A steriliser's round lid needs a seal that keeps steam in at up to 2.9 bar and 140 °C, and keeps air out while the chamber is under vacuum.

Sizes are radii, and heights are from the underside of the lid's ring. The ring's flat underside starts at 180 mm and has a groove from 200 to 216 mm, 2 mm deep. Clamping plates, 3 mm thick, are screwed under the ring from 213 mm outward and hold the seal in. The seal closes on a flat steel land that starts at 200 mm. The land lies 3 mm below the ring when the lid is shut, and 3.8 mm below it when steam has lifted the locked lid.

The lid is pressed down by hand, and the seal may resist with at most 55 N in all. It is wiped clean when cold, and should come out for replacement. We need 300 a year.

Squeezing a solid ring by hand would take far more than 55 N, so this seal has two thin lips that bend. It is moulded in silicone of about 50 Shore A, which stands the steam.

The inner lip points inward, so steam presses it onto the land. The outer one points outward and does the same for outside air under vacuum. Both tips hang 4.5 mm below the ring. They bend 1.5 mm when the lid shuts, and still 0.7 mm when it has risen.

The inner lip, taken as 1 mm thick and 4 mm long, resists with 3 × 2.9 × (1 / 12) × 1.5 / 4³ = 0.017 N/mm, or about 22 N all round. The outer is thinner and adds less. Their roots stay 0.9 mm off the land, with 1.5 mm radii between them, so the lips have room to bend and do not lie flat.

The foot is 15.3 mm wide in the 16 mm groove. Its outer edge is 2.5 mm thick and is clamped to 2 mm, a squeeze of 20%. A 1 mm flap runs inward under the ring to 192 mm.

CAD program (OpenSCAD, mm):

```openscad
// Lid seal. A foot that the clamping plates squeeze into the ring's groove, and two lips on the steel land: the inner one holds steam in, the outer one air out.

$fn = 360;

SEAL_IN = 200;
SEAL_OUT = 216;
SEAL_FOOT = 2;
SEAL_SQUEEZE = 0.5;
LIP_PRESS = 1.5;
LIP_ROOM = 0.9;  // the lips' roots stand off the land, so that the lips bend and do not lie flat
LIP_FILLET = 1.5;
RETAINER_IN = 213;
RETAINER_T = 3;

foot_in = SEAL_IN + 0.2;
foot_out = SEAL_OUT - 0.5;
heel = RETAINER_IN - 0.3;
tip = -RETAINER_T - LIP_PRESS;
root = LIP_ROOM - RETAINER_T;

inner_lip = [[205, -1], [205, -1.4], [201.8, tip + 0.7], [201.8, tip], [202.2, tip], [206, root]];
outer_lip = [[208, root], [211.2, tip], [211.5, tip], [211.5, tip + 0.5], [208.6, -1.6], [208.6, -1]];

// (radius, z) corners
outline = concat(
    [[192, 0], [192, -1]],
    inner_lip,
    outer_lip,
    [[heel, -1], [heel, -SEAL_SQUEEZE], [foot_out, -SEAL_SQUEEZE],
     [foot_out, SEAL_FOOT], [foot_in, SEAL_FOOT], [foot_in, 0]]
);

function unit(v) = v / norm(v);

// The arc of radius r that rounds corner b between its neighbours a and c.
function rounded(a, b, c, r, steps = 8) =
    let (
        u = unit(a - b),
        v = unit(c - b),
        half = acos(u * v) / 2,
        inward = unit(u + v),
        centre = b + inward * r / sin(half),
        middle = atan2(-inward[1], -inward[0]),
        sweep = -sign(cross(u, v)) * (180 - 2 * half)
    )
    [for (i = [0 : steps])
        let (angle = middle + sweep * (i / steps - 0.5))
        centre + r * [cos(angle), sin(angle)]];

// The lips' roots are filleted, the other corners are sharp.
profile = [
    for (i = [0 : len(outline) - 1])
        each (outline[i][1] == root
            ? rounded(outline[i - 1], outline[i], outline[i + 1], LIP_FILLET)
            : [outline[i]])
];

rotate_extrude()
    polygon(profile);
```
